- Guards the ball carriage of a sliding antenna boom and holds the knob that clamps its rail.
- Datum: mounting face under the carriage's centre; x across, y along the rail towards the antenna, z up, in mm.
- Carriage: 34 wide, 61 long. The rail's flat top is at z 28.
- M6 threads in the mounting face: x ±46, y ±16.
- Knob: M6 stud 12 long with a 12 mm pad. It presses down on the rail beyond the carriage's end, at y 52. Hand torque 1 N m.
- A separate 5 mm stiffener, up to 42 wide, will be welded under the top.
- Another part stands at y -43.
- Rain, grit and paint mist.
- 200 a year.

The knob's thrust is the main load: 1 / (0.2 x 0.006) = 830 N upwards at y 52. A top hat bridges the carriage and leads it to two feet, bolted at the four given points. I use 3 mm 5052, laser cut and folded, 66 long to cover the carriage.

The top runs on as a tab 28 wide with a round end, which takes a pressed-in M6 nut. From the hat's edge at y 33 the lever is 19. Alone, 3 mm would see 830 x 19 / (28 x 3² / 6) = 375 MPa and bend. With the 5 mm stiffener sharing the load, it falls to about 110.

That stiffener sets the section. The hat is 39 high, so 3 mm remain between stiffener and rail. It is 58 wide, so the flat between its bends is 44, enough for the 42 mm plate. The bolt holes are 7.5, since they span four bends.

The part in CadQuery (millimetres):

```python
"""Boom guide."""

import cadquery as cq

THIN = 1.5
SHEET = 2
PLATE = 3
STOUT = 4
BEND_R = {THIN: 1.5, SHEET: 2, PLATE: 4, STOUT: 5}
LOOSE = {4: 5, 5: 6.5, 6: 7.5, 8: 10}  # holes whose pattern spans bends or welds
CLINCH = {4: (5.4, 7.9, 2), 5: (6.4, 8.7, 2), 6: (8.7, 11, 4)}  # hole, body, height
GUIDE_LENGTH, GUIDE_HEIGHT, GUIDE_TAB = 66, 39, 28
BOOM_GUIDE = dict(half=29, foot=62, bolts=(46, 16), reach=52)


def hat(half, height, foot, t):
    """A top-hat section that stands on y = 0; half and height are outside sizes."""
    right = [(foot, 0), (foot, t), (half, t), (half, height)]
    inside = [(half - t, 0), (half - t, height - t)]
    left = [(-x, y) for x, y in right[::-1]]
    return right + left + [(-x, y) for x, y in inside] + inside[::-1]


def make_guide(half, foot, bolts, reach):
    """The guard over a carriage, along y, with the tab that takes the clamp knob."""
    height, r = GUIDE_HEIGHT, BEND_R[PLATE]
    piece = (
        cq.Workplane("XZ")
        .polyline(hat(half, height, foot, PLATE))
        .close()
        .extrude(GUIDE_LENGTH / 2, both=True)
    )

    # inner and outer radii of the bends
    piece = (
        piece.edges("|Y")
        .filter(lambda e: abs(e.Center().x) < foot - 1 and 1 < e.Center().z < height - 1)
        .fillet(r)
    )
    piece = (
        piece.edges("|Y")
        .filter(lambda e: abs(e.Center().x) < foot - 1 and not 1 < e.Center().z < height - 1)
        .fillet(r + PLATE)
    )

    # corners of the feet
    piece = piece.edges("|Z and (<X or >X)").fillet(4)

    tab = (
        cq.Workplane("XY", origin=(0, reach / 2, height))
        .slot2D(reach + GUIDE_TAB, GUIDE_TAB, 90)
        .extrude(-PLATE)
    )
    return (
        piece.union(tab)
        .faces(">Z")
        .workplane(origin=(0, 0, height))
        .rarray(2 * bolts[0], 2 * bolts[1], 2, 2)
        .hole(LOOSE[6])
        .faces(">Z")
        .workplane(origin=(0, reach, height))
        .hole(CLINCH[6][0])
    )


result = make_guide(**BOOM_GUIDE)
```
